Front half of a hand terminal for a laboratory robot, indoors, wiped with mild cleaners and pressed by fingers. 800 a year.

Datum is the middle of the parting plane, y up the face, z towards the user. The back half meets it there with an outline of 68 by 158 mm, corners of 6 mm.
- Circuit board: 60 by 151 mm, from z = 0 to 1.6. Four 2.2 mm thread-forming screws come through it from behind at (±25, ±71) and must also hold the front.
- Display: visible area 51.6 by 65.6 mm, centred at y = 33, raised so that it stands 1.2 mm into the face's window; its body, 56 by 70 mm, is glued behind the face.
- Four keys of 21 by 10 mm at x = ±13.5, y = -11 and -25. Their rubber mat has a rib up to z = 9.8 that the face must hold down.
- A 6 mm encoder shaft at (0, -50). Its wheel's hub, 9.4 mm across, reaches in through the face to z = 8. The wheel's skirt runs at z = 13.2 and needs 1 mm to be pushed.
- Status light at (-22, -56).

A thin shell with many openings and posts suits moulding, and at 800 a year one simple tool is worthwhile. ABS is tough and takes a clean surface. All openings and posts point along z, so the mould just opens and shuts, without slides.

The mat's rib sets the inside of the face at 9.8 mm. With a 2.2 mm wall the outside is at 12 mm, which leaves the wheel 1.2 mm to be pushed. The sides have the same wall and 1.5° of draft, and the front edge is rounded by 3 mm.

Four posts reach down to the board at z = 1.6, so the screws clamp board and front together. They are 4.8 mm across at the tip with a 1.8 mm pilot bore, about 1.5 mm of wall, thinner than the face, to limit sink marks. At the root the wall is 1.7 mm, 78% of the face where 60% is usual, and the bore ends 0.5 mm short of the face, so faint marks can still show. Before the tool is cut, the bores should be deepened to z = 9.8 and the face given a fine texture, which hides the rest.

The display's window is 52 by 66 mm. Key openings have 0.3 mm of room all round and leave bars of 3.4 and 5.4 mm between them. The shaft and the wheel's hub pass a 12 mm hole, which leaves the hub 1.3 mm all round and is hidden by the wheel. The light has a slot of 2 by 7 mm.

The part in CadQuery (millimetres):

```python
"""Terminal front."""

import cadquery as cq

BOARD_T = 1.6
TERMINAL = (68, 158, 12)
TERMINAL_WALL = 2.2
SCREEN = (52, 66)
SCREEN_Y = 33
KEY = (21, 10)
WHEEL_Y = -50
KEYS = [(x, y) for x in (-13.5, 13.5) for y in (-11, -25)]
TERMINAL_POSTS = [(x, y) for x in (-25, 25) for y in (-71, 71)]
STATUS_LIGHT, STATUS_SLOT = (-22, -56), (2, 7)


def block(size, at, z, radius):
    """A block with rounded upright edges, centred on a point and spanning z."""
    return (
        cq.Workplane("XY", origin=(*at, z[0]))
        .box(*size, z[1] - z[0], centered=(True, True, False))
        .edges("|Z")
        .fillet(radius)
    )


def terminal_body(inset=0):
    w, h, deep = TERMINAL
    profile = cq.Sketch().rect(w - 2 * inset, h - 2 * inset).vertices().fillet(6 - inset)
    return (
        cq.Workplane("XY")
        .placeSketch(profile)
        .extrude(deep - inset, taper=1.5)
        .faces(">Z")
        .edges()
        .fillet(3 - inset)
    )


def make_terminal_front():
    deep = TERMINAL[2]
    face = (deep - TERMINAL_WALL, deep)
    post = (
        cq.Workplane("XZ")
        .polyline([(0.9, BOARD_T), (2.4, BOARD_T), (2.55, face[0] + 0.5), (0, face[0] + 0.5), (0, face[0] - 0.5), (0.83, face[0] - 0.5)])
        .close()
        .revolve(360, (0, 0, 0), (0, 1, 0))
        .val()
    )
    posts = cq.Workplane("XY").pushPoints(TERMINAL_POSTS).eachpoint(lambda loc: post.moved(loc))

    part = terminal_body().cut(terminal_body(TERMINAL_WALL)).union(posts)
    part = part.cut(block(SCREEN, (0, SCREEN_Y), face, 1))
    for key in KEYS:
        part = part.cut(block((KEY[0] + 0.6, KEY[1] + 0.6), key, face, 2))
    part = part.cut(cq.Workplane("XY", origin=(0, WHEEL_Y, face[0])).circle(12 / 2).extrude(TERMINAL_WALL))
    return part.cut(block(STATUS_SLOT, STATUS_LIGHT, face, 0.9))


result = make_terminal_front()
```
